Design the piece that locks a pluggable module into its cage and lets go when a handle is swung. Datum: x back from the cage stop, z outward from the underside, mm.

- Cage: a hole in its sprung tongue catches a face at x 2.45 to 2.65, z 0.40 to 0.75 high, within 2.65 x 2.6. It must hold 90 N at z 0.25, pushing it rearward, and engage by itself.
- Pivot: two slots, 1.5 high, closed at the rear and staked shut in front once the rods are in, centred near x -1.6, z 0.25; side walls 6.45 apart, bottoms 7.9. Bridge at z 1.2, x -2.5 to -0.7.
- Handle: two tabs at z -0.3, x -8.1 to -6.25, 0.6 apart and between upright webs 7.7 apart, lift to z 0.6 at x -6.6. The catch must then be below z 0.
- Spring: 1.5 outside, 1.0 inside, 1.1 N outward at x 2.9, seat at z -0.9.
- Rear channel: 4.05 wide, to x 5; floor at z -1.34, falling from x 0.3 to z -2.23 at x 5.
- 500,000 a year, no machining.

Ninety newtons through a part this small decides its form: a solid rocker, die-cast in zinc and nickel plated, instead of a bent strip. The die parts through the pivot rods, so nothing is undercut.

The rods are 1.3 in diameter at z 0.25, level with the load on the catch, so a pull doesn't turn the latch. The tongue between them is 3.85 x 0.9 and sits 0.7 off that line: 26 MPa of tension and about 120 of bending, against a yield a little above 200.

The post is 0.55 high and 1.25 wide, with a square face at x 2.6 and a ramp behind it that lets the cage's tongue ride over. Lifting the head by 0.9 at 5.0 mm from the rods turns the latch 10 degrees. The post, 4.2 mm on the other side, ends 0.2 below the underside.

The head is 7.0 wide and rests on both tabs. A 0.8 pip under the tongue centres the spring.

CAD program (CadQuery, mm):

```python
"""Latch. x runs back from the cage stop; the module's underside is at z = BELLY, 10.6."""

import cadquery as cq

HEIGHT = 8.6
ROOF = 2.0
BELLY = ROOF + HEIGHT
DRAFT = 0.5
CHEEK_X = -4.6
BRIDGE_X = (-2.5, -0.7)
BAIL_Z = BELLY - 0.6
CAM_Z = 0.3
ROD_X, ROD_Z, ROD_D, ROD_Y = -1.6, BELLY + 0.25, 1.3, 3.85
HEAD_X, HEAD_W, HEAD_HIGH = (-8.3, -6.15), 7.0, BELLY + 1.1
RAMP_W, HUB_W, TONGUE_W, TONGUE_END = 5.8, 6.1, 3.85, 3.8
TONGUE_T = 0.9
HUB_Z = (BELLY - 0.7, BELLY + 0.95)
POST_X, POST_W, POST_H = 2.6, 1.25, 0.55  # latch post to SFF-8432
SPRING_X = 2.9
PIP_D = 0.8
PIP_H = 0.25


def mirrored(half):
    """Half an outline and its image across the first axis."""
    return half + [(u, -v) for u, v in reversed(half)]


low, cam = BELLY - TONGUE_T, BAIL_Z + CAM_Z

# Head, hub and tongue, from the side and in plan, drafted both ways from the rods
side = (
    cq.Workplane("XZ")
    .polyline([(HEAD_X[0], cam), (HEAD_X[1] + 0.5, cam), (CHEEK_X, HUB_Z[0]), (BRIDGE_X[1] - 0.3, HUB_Z[0]), (0.2, low),
               (TONGUE_END, low), (TONGUE_END, BELLY - 0.15), (TONGUE_END - 0.2, BELLY),
               (0.2, BELLY), (BRIDGE_X[1] - 0.3, HUB_Z[1]), (BRIDGE_X[0] + 0.1, HUB_Z[1]), (BRIDGE_X[0] - 0.4, BELLY + 0.5),
               (HEAD_X[1], HEAD_HIGH), (HEAD_X[0] + 0.15, HEAD_HIGH), (HEAD_X[0], HEAD_HIGH - 0.15)])
    .close()
    .extrude(HEAD_W / 2, both=True)
)

# Overlapping convex blocks keep the inside corners of the drafted plan sharp
plan = cq.Workplane("XY")
for half in (
    [(HEAD_X[0], HEAD_W / 2), (HEAD_X[1], HEAD_W / 2), (HEAD_X[1] + 0.8, RAMP_W - HEAD_W / 2)],
    [(HEAD_X[1], RAMP_W / 2), (BRIDGE_X[0] + 0.5, RAMP_W / 2)],
    [(BRIDGE_X[0], HUB_W / 2), (BRIDGE_X[1] - 0.2, HUB_W / 2)],
    [(BRIDGE_X[0] + 0.5, TONGUE_W / 2), (TONGUE_END - 0.3, TONGUE_W / 2), (TONGUE_END, TONGUE_W / 2 - 0.3)],
):
    block = (
        cq.Workplane("XY", origin=(0, 0, ROD_Z))
        .polyline(mirrored(half))
        .close()
        .extrude(2, both=True, taper=2 * DRAFT)
    )
    plan = plan.union(block)

latch = side.intersect(plan)

# The pip that seats the spring, the pivot rods, and the ramped post that catches in the cage
pip = cq.Workplane(
    obj=cq.Solid.makeCone(PIP_D / 2 - 0.15, PIP_D / 2, PIP_H, pnt=cq.Vector(SPRING_X + 0.08, 0, low - PIP_H))
)
rods = cq.Workplane("XZ").center(ROD_X, ROD_Z).circle(ROD_D / 2).extrude(ROD_Y, both=True)
post = (
    cq.Workplane("XZ")
    .polyline([(POST_X, BELLY - 0.2), (POST_X, BELLY + POST_H), (POST_X + 0.35, BELLY + POST_H),
               (TONGUE_END - 0.01, BELLY - 0.05), (TONGUE_END - 0.01, BELLY - 0.2)])
    .close()
    .extrude(POST_W / 2, both=True)
)

result = latch.union(pip).union(rods).union(post)
```
